This part sits between a caliper brake's pivot and the bicycle's fork, and holds the middle of the return spring. Heights run rearward from its front face.

- Front: an 18 mm bush flange turns against it.
- Inside: a knurled bolt collar, 11 mm across, ends at height 6; a 5.9 mm shank follows. The collar pulls rearward with about 7 kN.
- Spring: 1.8 mm wire, its straight middle 7.3 mm above the axis at height 1.7, bending away downward at both sides. It must not turn here. Its 11 mm coils are centred 13.6 mm to each side and 5.3 mm below the axis.
- Rear: a hardened toothed washer, 14.4 mm across and 2.3 mm thick, bites it; then comes the fork. The rest of the brake reaches height 8.1 and needs 2 mm to the fork.
- A spanner must turn it in place, to centre the brake.
- Wet, salted roads; 60,000 a year.

The clearance to the fork asks for at least 7.8 mm of height; I take 9.2. The body is cold formed in 23MnB4 with its flats, pierced, hardened and chromed. At 26 HRC it stays softer than the knurl and teeth that must bite it.

The front is a full disc of 18.6 mm, so the bush flange bears all round. From 1.7 mm up, two flats 13 mm apart take the spanner. They also make room for the coils, whose inner edges come within 8.1 mm of the centre plane, inside the disc's 9.3 mm radius.

A 2 mm slot, sawn in from the side, takes the wire. Its flat floor lies 6.4 mm from the axis and stops the spring turning; its ends follow the wire's bends. Inside, a pocket 10.92 mm across grips the collar and ends in a ledge at 6 mm, which takes the mounting pull. The outside narrows to 14.6 mm at the toothed washer.

The part in OpenSCAD (millimetres):

```openscad
// Spring seat.

$fn = 96;

BOSS_T = 8.2;
C_BOSS_Z = 1.8;
BUSH_WALL = 1;
MIDDLE_WASHER = [10.5, 18, 1];
END_PLAY = 0.05;
Y_BOSS_Z = C_BOSS_Z + BOSS_T + MIDDLE_WASHER[2] + END_PLAY;
SEAT_Z = Y_BOSS_Z + BOSS_T + BUSH_WALL;
SHANK_D = 5.9;
COLLAR_D = 11;
COLLAR_H = 6;
KNURL_GRIP = 0.08;
SEAT_BORE = 6.1;
SHOULDER_R = 0.6;
LEAD_IN = 0.3;
SEAT_D = 18.6;
SEAT_H = 9.2;
SEAT_TOP_D = 14.6;
SEAT_CONE_H = 5;
SEAT_AF = 13;
SEAT_FLAT_H = 7.5;
WIRE_D = 1.8;
BEND_R = 6;
LEG_ANGLE = 43.5;
// the straight middle, in the seat's slot
SPRING_X = -7.3;
SPRING_HALF = 8;
SPRING_Z = SEAT_Z + 1.7;
SLOT_W = WIRE_D + 0.2;
eps = 0.01;

// Corners of the spring's middle and shoulders, or of a line that lies inward of them.
function spring_middle(inward, reach) =
    let (
        x = SPRING_X + inward,
        y = SPRING_HALF - inward * tan((90 - LEG_ANGLE) / 2),
        end_x = x + reach * cos(LEG_ANGLE),
        end_y = y + reach * sin(LEG_ANGLE)
    )
    [[end_x, -end_y], [x, -y], [x, y], [end_x, end_y]];

function seat_outside() = [
    [SEAT_TOP_D / 2, SEAT_H],
    [SEAT_D / 2, SEAT_H - SEAT_CONE_H],
    [SEAT_D / 2, 0.3],
    [SEAT_D / 2 - 0.3, 0]
];

// The collar's seat, from its mouth to the bore; the chamfer there clears the radius of the shank.
function seat_inside() =
    let (r = (COLLAR_D - KNURL_GRIP) / 2)
    [
        [r + LEAD_IN, 0],
        [r, LEAD_IN],
        [r, COLLAR_H],
        [SHANK_D / 2 + SHOULDER_R, COLLAR_H],
        [SEAT_BORE / 2, COLLAR_H + SHOULDER_R]
    ];

module seat() {
    rotate_extrude()
        polygon(concat(seat_inside(), [[SEAT_BORE / 2, SEAT_H]], seat_outside()));
}

// flats for a 13 mm centring spanner, and room for the coils
module flats() {
    for (side = [-1, 1])
        translate([-SEAT_D / 2, side * (SEAT_AF + 4) / 2 - 2, SEAT_H - SEAT_FLAT_H])
            cube([SEAT_D, 4, SEAT_FLAT_H + eps]);
}

// the slot's floor follows the wire
module slot() {
    bend = BEND_R - WIRE_D / 2;
    translate([0, 0, SPRING_Z - SEAT_Z])
        linear_extrude(height = SLOT_W, center = true)
            offset(r = -bend)
                offset(delta = bend)
                    polygon(concat(
                        spring_middle(WIRE_D / 2, SEAT_D / 2),
                        [[-SEAT_D, SEAT_D], [-SEAT_D, -SEAT_D]]
                    ));
}

difference() {
    seat();
    flats();
    slot();
}
```
